The shoulder joint of a robot arm hangs on this flange. It joins a cup-type gear to a torque sensor and carries the inner ring of the main bearing. It passes 382 N m rated and 760 at peak, and sees up to 484 N m of tilt when the base drive swings the arm.

Zero is the bearing's outer end face, plus toward the sensor.

- Bearing: 70 × 100 × 13, from −13 to 0. A clamp disc fills its bore from −13 to −10 and squeezes the inner ring against your part.
- Gear: eight M10 screws on a 48 circle come through that disc.
- Oil seal for an 80 mm shaft: lip at about +4, pushed on from the sensor's side.
- Sensor: hub 76 across at +13, centring bore 25, eight M8 on a 58 circle midway between the M10s, two opposite 5 mm dowels on a 67 circle, each in line with an M10.
- Motor shaft: 26 across, ends at −4.5; lip seal 34 × 4 from −10 to −6.
- Cable sleeve: 20 across, pressed in.

300 a year.

Two screw circles, a bearing and two seals share 80 mm, and some walls between holes are only about 2 mm. Aluminium threads would be overworked there, so I use hardened and tempered 42CrMo4. I turn it, then grind the journal and the seal's track.

The journal is 70.012 across and 10 long, a light press in the bearing. It steps up to 80 at zero. That step is the shoulder the inner ring is squeezed against, and the 80 mm diameter is also the oil seal's track, up to +9. From there a cone falls to 76 at +13 and opens the seal's lip as it goes on.

M10 and M8 threads both run right through, 23 mm. At 760 N m each M10 must hold 760/(0.024 × 8) = 3960 N by friction.

A 24.96 spigot centres the sensor. The bore steps from 34 to 27 to 20 for seal, shaft tip and sleeve.

The model, in CadQuery:

```python
"""Output flange 40. z = 0 is the drive's mounting face; the brief's zero, the bearing's outer end face, lies at z = 80. The crossed roller bearing's inner ring is pressed on it, between the cup's boss and the torque sensor. stock stands on the journal and the oil seal's track, which are ground."""

import cadquery as cq

SLIP = 0.04  # comes off a pilot or spigot
LEAD_IN = 0.5
SEAL_W = 4
BEARING_GRIP = 0.012  # k5, ground
NOSE_LENGTH = 13
HUB_LEAD = (4, 4)
TIP_ROOM = 2  # behind the output's seal, for the shaft's lead-in
SENSOR_LAND = 1
SENSOR_SPIGOT = 2
CUP_LENGTH = 34
CUP_RACE = (70, 100)
CLAMP_DISC = 3
CAP_SEAL = (80, 95, 8)

# The shaft's neck and the cable sleeve
shaft, seal, sleeve = 26, 34, 20

# The torque sensor
hub, hub_circle, screw = 76, 58, 8
hub_dowel = (5, 12)
spigot = sleeve + 5

# The drive
race_w, spline_w, spline_circle, output_t = 13, 17, 48, 12

# Stations toward the output
z_case = NOSE_LENGTH + spline_w
z_output = z_case + CUP_LENGTH
z_race = z_output + CLAMP_DISC
z_cap = z_race + race_w
z_seal = z_race + CLAMP_DISC
z_sensor = z_cap + output_t + SENSOR_LAND

stock = 0

journal = CUP_RACE[0] + BEARING_GRIP + stock
track = CAP_SEAL[0] + stock
tip = z_sensor + SENSOR_SPIGOT
lead, lead_length = HUB_LEAD
floor = z_seal + SEAL_W
dowel, length = hub_dowel

# (diameter, z): the outside, then the cable sleeve's seat, room for the shaft's tip, and the seal's seat
profile = [
    (journal, z_seal),
    (journal, z_cap),
    (track, z_cap),
    (track, z_sensor - lead_length),
    (track - lead, z_sensor),
    (spigot - SLIP, z_sensor),
    (spigot - SLIP, tip),
    (sleeve, tip),
    (sleeve, floor + TIP_ROOM),
    (shaft + 1, floor + TIP_ROOM),
    (shaft + 1, floor),
    (seal, floor),
    (seal, z_seal),
]

flange = (
    cq.Workplane("XZ")
    .polyline([(d / 2, z) for d, z in profile])
    .close()
    .revolve(360, (0, 0, 0), (0, 1, 0))
)
flange = flange.faces("<Z").edges().chamfer(LEAD_IN)
flange = flange.faces(">Z").edges(cq.selectors.RadiusNthSelector(0)).chamfer(LEAD_IN)
flange = flange.faces(">Z").edges(cq.selectors.RadiusNthSelector(-1)).chamfer(0.3)

# The screws' grip bears the torque, and two dowels keep the sensor's zero
result = (
    flange.copyWorkplane(cq.Workplane("XY", origin=(0, 0, z_sensor)))
    .polarArray(spline_circle / 2, 0, 360, 8)
    .hole(10)
    .polarArray(hub_circle / 2, 22.5, 360, 8)
    .hole(screw)
    .polarArray((hub - 9) / 2, 90, 360, 2)
    .hole(dowel, length / 2)
    # The drill before the reamer goes deeper
    .polarArray((hub - 9) / 2, 90, 360, 2)
    .hole(dowel - 0.2, length / 2 + 0.5)
)
```
